A low robot runs on a swivel caster at each end. The caster is taller than the chassis allows, so it must hang through the base from this bracket.

Datum: the swivel axis, on the base's top face; x points to the robot's nearer end.

- Caster: 60 × 60 mm top plate, M5 screws on a 48 mm square from below. The plate's top face lies 49 mm above the base.
- Its wheel sweeps a radius of 49 mm, through a 100 mm opening in the base.
- Base threads: M4 at (±20, ±67).
- The rear bracket also carries a charging socket, by M4 screws from above at (10, ±40), and a rubber earthing strip, by an M3 screw at x = −24, 21 mm up, inside the leg at −y.
- Load: 100 N steady, 300 N over a deck joint.
- 2,000 a year, one design for both ends.

A hat section bridges the opening with one strip of sheet: feet on the base, two legs, and a flat top for the caster. I laser-cut it from 3 mm DC01, fold it and zinc plate it.

The legs stand 100 mm apart inside, which clears the wheel's 49 mm sweep. The top's underside is 49 mm above the base, where the caster's plate needs it. The strip is 60 mm wide, like that plate.

When the robot turns, the wheel stands up to 23 mm to one side, and the nearer leg bears 217 of the 300 N. The top bends most along the caster's screws: 217 N × 27.5 mm = 5,970 N mm. Two 5.5 mm holes leave 49 mm of width there, so the stress is about 81 MPa, which DC01 bears.

Sheet this thin gives M5 screws little thread, so the top has holes for nuts: M4 clinch nuts for the socket, and loose M5 flange nuts on top for the caster. The M5 holes' centres lie 6 mm from the strip's edges, and a clinch nut of that size needs about 7 mm, or it bulges the edge and may spin. A flange nut needs only a 5.5 mm hole, and its 11.8 mm flange just fits. The caster's screws must be 12 mm long, to pass 2 mm of plate, 3 mm of strip and 5 mm of nut. They end 7 mm above the top, and the socket clears them on 8 mm spacers. A spanner must hold the nuts, so the caster goes on before the bracket is screwed to the base. The strip's light M3 screw is tapped straight into the leg. The front bracket has the socket's and the strip's holes too, unused, which saves a second part.

CAD program (CadQuery, mm):

```python
"""Caster bracket."""

import cadquery as cq

BASE_Z = 15
BASE_T = 6
BASE_TOP = BASE_Z + BASE_T
THICK = 3
CASTER_X = 190
CASTER_H = 70
CASTER_PLATE = 60
CASTER_PITCH = 48
CASTER_ROOM = 50
CASTER_FOOT, CASTER_FEET = 76, [(x, y) for x in (-20, 20) for y in (-67, 67)]
STRIP_X = -24
STRIP_Z = 42
SHELF_SCREWS = [(-200, -40), (-200, 40)]
CLEAR = {3: 3.4, 4: 4.5, 5: 5.5, 6: 6.6}
CLINCH = {4: (5.4, 7.9), 5: (6.4, 8.7)}


def hat(top, half, foot, t, width):
    """A hat section that stands on z = 0: the height of its top's underside, half its inside width, and half its width over the feet."""
    right = [(half, top), (half, 0), (foot, 0), (foot, t), (half + t, t), (half + t, top + t)]
    left = [(-y, z) for y, z in reversed(right)]
    body = cq.Workplane("YZ").polyline(right + left).close().extrude(width / 2, both=True)
    # the inside radius of the bends is one thickness
    for y, z, radius in (
        (half + t, t, t),
        (half, top, t),
        (half, 0, 2 * t),
        (half + t, top + t, 2 * t),
    ):
        for side in (-1, 1):
            body = body.edges("|X").edges(cq.selectors.NearestToPointSelector((0, side * y, z))).fillet(radius)
    return body


SHELF_HOLES = [(-CASTER_X - x, y) for x, y in SHELF_SCREWS]

bracket = hat(CASTER_H - BASE_TOP, CASTER_ROOM, CASTER_FOOT, THICK, CASTER_PLATE)
bracket = bracket.edges("|Z").edges("<Y or >Y").fillet(4)

above = cq.Workplane("XY", origin=(0, 0, CASTER_H - BASE_TOP + THICK))
bracket = (
    bracket.copyWorkplane(above)
    .pushPoints(CASTER_FEET)
    .hole(CLEAR[4])
    .copyWorkplane(above)
    .rarray(CASTER_PITCH, CASTER_PITCH, 2, 2)
    .hole(CLEAR[5])  # the caster's nuts are loose
    .copyWorkplane(above)
    .pushPoints(SHELF_HOLES)
    .hole(CLINCH[4][0])
    .copyWorkplane(cq.Workplane("XZ", origin=(0, -CASTER_ROOM - THICK, 0)))
    .pushPoints([(STRIP_X, STRIP_Z - BASE_TOP)])
    .hole(3, THICK)
)

result = bracket
```
